- Holds a camera mast at a fixed distance behind a robot's shoulder beam.
- Front end: flat steel flange, 3 mm thick, with an M6 nut behind it. An M6 x 30 stud joins the two and reaches 15 mm into this part.
- Rear end: a mast clamp, 25 mm deep, held by an M6 x 40 screw that passes through it.
- Distance between the two faces: 112.5 mm.
- On the way it passes through a 24 mm hole in a plastic cover, without touching.
- Load: 20 N sideways on the camera, 972 mm above this stay, puts about 102 N across its rear end. The mast must not swing noticeably.
- It must be tightened with an ordinary spanner, in black, indoors. 200 a year.

A plain spacer with two threads does the job, so it is sawn from bar to 112.5 mm and tapped at both ends. Hexagonal bar gives the spanner its grip without any milling.

I take 19 mm across flats, the largest common size that passes the hole: 21.9 mm over its corners in 24. The wide end faces matter most, because the joint resists bending by their contact and not by the M6 stud.

The 102 N acts about 125 mm from the beam, at the middle of the clamp. That is 12.7 N m, or 18 MPa in the hexagon. 6061 bears this easily, and black anodising gives the colour.

Both threads are 18 mm deep. Stud and screw each reach 15 mm in, so neither touches the end of its thread before the faces are tight.

CAD program (FreeCAD, mm):

```python
"""Upper stay."""

import math

import FreeCAD as App
import Part
from FreeCAD import Vector

PITCH = {3: 0.5, 4: 0.7, 5: 0.8, 6: 1}
BEAM_Y = (-54, 90)
MAST_Y = 215
STAY_FLATS = 19
CLAMP_W = 25
UP = Vector(0, 0, 1)
DOWN = Vector(0, 0, -1)


def tapped(shape, places, diameter, depth):
    """Blind threads, with the tap drill going three pitches further."""
    pitch = PITCH[diameter]
    for point, way in places:
        shape = shape.cut(Part.makeCylinder(diameter / 2, depth, point, -way))
        shape = shape.cut(Part.makeCylinder((diameter - pitch) / 2, depth + 3 * pitch, point, -way))
    return shape


def hexagon(across, start, end):
    radius = across / 2 / math.cos(math.radians(30))
    points = [
        Vector(radius * math.cos(math.radians(60 * i)), radius * math.sin(math.radians(60 * i)), start)
        for i in range(6)
    ]
    section = Part.Face(Part.makePolygon(points + points[:1]))
    return section.extrude(Vector(0, 0, end - start))


UPPER_STAY = (STAY_FLATS, MAST_Y - CLAMP_W / 2 - BEAM_Y[1], 6, 18)


def hexagon_stay(across, length, thread, depth):
    stay = hexagon(across, 0, length)
    return tapped(stay, [(Vector(0, 0, 0), DOWN), (Vector(0, 0, length), UP)], thread, depth)


result = hexagon_stay(*UPPER_STAY)
Part.show(result)
```
